- Upper leaf spring of a prosthetic foot: carries the wearer from the ankle to two toes that flex separately.
- Datum: top face, x = 0 below the ankle axis, x forward.
- Ankle base: flat foot 19 mm wide, x = −17.5 to 42. Bolts from below: M6 at x = −10.3, M8 at 13.7, with washers 16 x 4 and 24 x 5 mm that may stand 1 mm proud.
- Sole plate: 11 mm below the datum at x = 67 to 83, with a thin rubber pad between; meets the toes on a plane from x = 143, 6.2 mm down, rising 14.5° to the tips at 182.
- A 6 mm carbon band is wound round each toe at x = 139 to 146.
- Rubber toe caps: glued over the toes from x = 134, with side walls of 1.2 mm.
- Sandal post: 13 mm free between the toes from x = 160.
- Width: 60 mm at most.
- Load: 1,471 N at x = 158, or 1,320 N at x = 174.
- Wet, −20 to 60 °C. 1,500 a year.

The bending moment is greatest just ahead of the base and falls to nothing at the load, so the plate is 9.5 mm thick under the ankle and thins to about 2.4 mm at the tips. It is milled from phenolic laminate: underside and bolt holes first, then top and outline.

Counterbores of 3.4 and 4.4 mm sink the washers to 0.6 mm proud and leave 6.1 and 5.1 mm of plate under the base. A 3 mm slot starts at x = 45.5, clear of the base, and frees the toes from each other; it flares to 7 mm, and a notch beside the big toe opens it to 15.4 mm. The walls of the two caps take 2.4 mm of that and leave the sandal post its 13 mm; a notch of 14.8 mm would leave 12.4, 0.6 short. The designers of the sole plate and of the big toe's cap are asked to set the big toe's inner edge at y = 11.9 too, 0.6 mm further out than a 14.8 mm notch has it. At the bands the toes have parallel sides and 2 mm round top edges, so that the tow neither slides nor kinks.

The material falls short. With 1,320 N at x = 174 the section at x = 97, which is 4.8 mm thick, would see about 540 MPa without help from the sole plate, and phenolic breaks at 100 to 150. These plates prove shape and fit; a wearer's plate needs a carbon lay-up.

The part in CadQuery (millimetres):

```python
"""Keel. The origin is the ankle axis, 13.6 mm above the top face that is the brief's datum; x points to the toes and z up."""

from math import atan2, cos, degrees, hypot, radians, sin, tan
import cadquery as cq

PIVOT_Z = 48.5
SLOPE = 9  # of the keel under the base
BASE_DROP = 13.6
BOLTS = {"rear": (-10.3, 6, 1, 16, 4), "front": (13.7, 8, 1.25, 24, 5)}
BOLT_CLEAR = 1.1
WASHER_PROUD = 0.6
KEEL_T, KEEL_REAR, KEEL_REAR_R, KEEL_CHAMFER = 9.5, -22, 16.7, (2.5, 4.5)
KEEL_FLAT_TOP, KEEL_FLAT_UNDER, KEEL_SLOT_START = 42.5, 85, 45.5
KEEL_TOP = [(63, 22.2), (78, 18.2), (93, 15.2), (108, 12.9), (123, 11.2), (140, 10.5), (160, 11.3), (182, 13.2)]
KEEL_UNDER = [(110, 7.8), (124, 6.5)]
LAND_START, BOND_ANGLE = (138, 6.6), 5.5  # the plates meet under the toe caps, on a land that is waxed and takes no glue
SLOT_W = 3
TOE_SLOT_W, TOE_SLOT_FLARE = 7, (116, 127)
BALL_X, BALL_HALF, TOE_BREAK_X, TOE_X, TOE_R = 122, 28.2, 136, 179, 4
OUTER_TOE_Y, BIG_TOE_Y, SANDAL_X, SANDAL_R = -11.2, (11.9, 21.5), 151.5, 5.5  # the notch leaves the sandal post 13 between the caps' walls
WRAP_X = 135
WRAP_W = 6
WRAP_Y, WRAP_R, WRAP_ROOM, WRAP_RUN_OUT_R = (3.9, 25.8), 2, 0.5, 3
CAP_TILT = 5


def polar(radius, angle, centre=(0, 0)):
    return centre[0] + radius * cos(radians(angle)), centre[1] + radius * sin(radians(angle))


def turned_by(point, angle):
    return polar(hypot(*point), degrees(atan2(point[1], point[0])) + angle)


def on_keel(x, z):
    """A point over the floor, in the keel's directions from the pivot."""
    return turned_by((x, z - PIVOT_Z), SLOPE)


KEEL_UNDER_W = -BASE_DROP - KEEL_T


def rounded_outline(corners):
    """A polygon (x, y, radius) with its corners rounded."""
    points = [c[:2] for c in corners]
    sketch = cq.Sketch().polygon([*points, points[0]])
    for x, y, radius in corners:
        sketch = sketch.reset().vertices(cq.selectors.NearestToPointSelector((x, y, 0))).fillet(radius)
    return sketch.reset()


def on_bond(x, under=0.0):
    """A point on the flat underside of the keel's toes, or so far under it."""
    return x, LAND_START[1] + (x - LAND_START[0]) * tan(radians(BOND_ANGLE)) - under


BOND_END = TOE_X + 3
BLANK_HALF = BALL_HALF + 10
WRAP_SEAT = (WRAP_X - WRAP_ROOM, WRAP_X + WRAP_W + WRAP_ROOM)


def keel_side():
    """The keel from the side, in its own directions: flat under the base, then thinning to the toes."""
    top = [(KEEL_FLAT_TOP, -BASE_DROP), *(on_keel(*p) for p in KEEL_TOP)]
    under = [(KEEL_FLAT_UNDER, KEEL_UNDER_W), *(on_keel(*p) for p in (*KEEL_UNDER, LAND_START))]
    return (
        cq.Workplane("XZ", origin=(0, BLANK_HALF, 0))
        .spline(top, tangents=[(1, 0), polar(1, SLOPE + CAP_TILT)])
        .moveTo(*top[-1])
        .lineTo(*on_keel(*on_bond(BOND_END)))
        .lineTo(*under[-1])
        .spline(under, tangents=[(1, 0), polar(1, SLOPE + BOND_ANGLE)])
        .moveTo(*under[0])
        .lineTo(KEEL_REAR + KEEL_CHAMFER[0], KEEL_UNDER_W)
        .lineTo(KEEL_REAR - KEEL_CHAMFER[0], KEEL_UNDER_W + 2 * KEEL_CHAMFER[1])
        .lineTo(KEEL_REAR - KEEL_CHAMFER[0], -BASE_DROP)
        .lineTo(*top[0])
        .wire()
    )


def toe_corners(side):
    """The corners of a toe from its outer edge round to the slot: side 1 has the sandal gap."""
    edge, slot = side * BALL_HALF, side * TOE_SLOT_W / 2
    if side < 0:
        return [(TOE_BREAK_X, edge, 25), (TOE_X, OUTER_TOE_Y, TOE_R), (TOE_X, slot, TOE_R)]
    inner, outer = BIG_TOE_Y
    return [(TOE_BREAK_X, edge, 25), (TOE_X, outer, TOE_R), (TOE_X, inner, TOE_R),
            (SANDAL_X, inner, SANDAL_R), (SANDAL_X, slot, 2)]


def forefoot(slot_start):
    """Both toes and the slot between them, from one side of the ball to the other."""
    slot = [(slot_start, SLOT_W / 2, SLOT_W / 2 - 0.01), (TOE_SLOT_FLARE[0], SLOT_W / 2, 20), (TOE_SLOT_FLARE[1], TOE_SLOT_W / 2, 10)]
    return [(BALL_X, -BALL_HALF, 60), *toe_corners(-1), *[(x, -y, r) for x, y, r in slot[::-1]], *slot, *toe_corners(1)[::-1], (BALL_X, BALL_HALF, 60)]


def keel_plan():
    toes = [(KEEL_SLOT_START if x == KEEL_SLOT_START else on_keel(x, KEEL_TOP[-1][1])[0], y, r) for x, y, r in forefoot(KEEL_SLOT_START)]
    return rounded_outline([(KEEL_REAR, -KEEL_REAR_R, KEEL_REAR_R), *toes, (KEEL_REAR, KEEL_REAR_R, KEEL_REAR_R)])


def wrap_windows(start, end):
    """One window between the toes and one outside each; what stands between them are the seats of the wraps."""
    length, outer = end - start + 2 * WRAP_RUN_OUT_R, WRAP_Y[1] + WRAP_Y[0]
    return (
        cq.Workplane("XY")
        .pushPoints([((start + end) / 2, y) for y in (-outer, 0, outer)])
        .box(length, 2 * WRAP_Y[0], 60)
        .edges("|Z")
        .fillet(WRAP_RUN_OUT_R)
    )


def keel_windows():
    return wrap_windows(*(on_keel(x, LAND_START[1] + WRAP_R)[0] for x in WRAP_SEAT))


def plate_blank(side, windows):
    """A plate before its outline is cut. The edges of the windows are rounded on its top."""
    blank = side.extrude(2 * BLANK_HALF).cut(windows)
    skin = next(face for face in blank.faces().vals() if face.innerWires() and face.normalAt().z > 0)
    return blank.newObject([edge for wire in skin.innerWires() for edge in wire.Edges()]).fillet(WRAP_R)


keel = plate_blank(keel_side(), keel_windows()).intersect(
    cq.Workplane("XY", origin=(0, 0, -30)).placeSketch(keel_plan()).extrude(60)
)
underside = cq.Workplane(cq.Plane((0, 0, KEEL_UNDER_W), (1, 0, 0), (0, 0, -1)))
for x, d, _, outer, thickness in BOLTS.values():
    keel = (
        keel.copyWorkplane(underside)
        .pushPoints([(x, 0)])
        .cboreHole(round(d * BOLT_CLEAR, 1), outer + 0.2, thickness - WASHER_PROUD, KEEL_T)
    )

result = keel
```
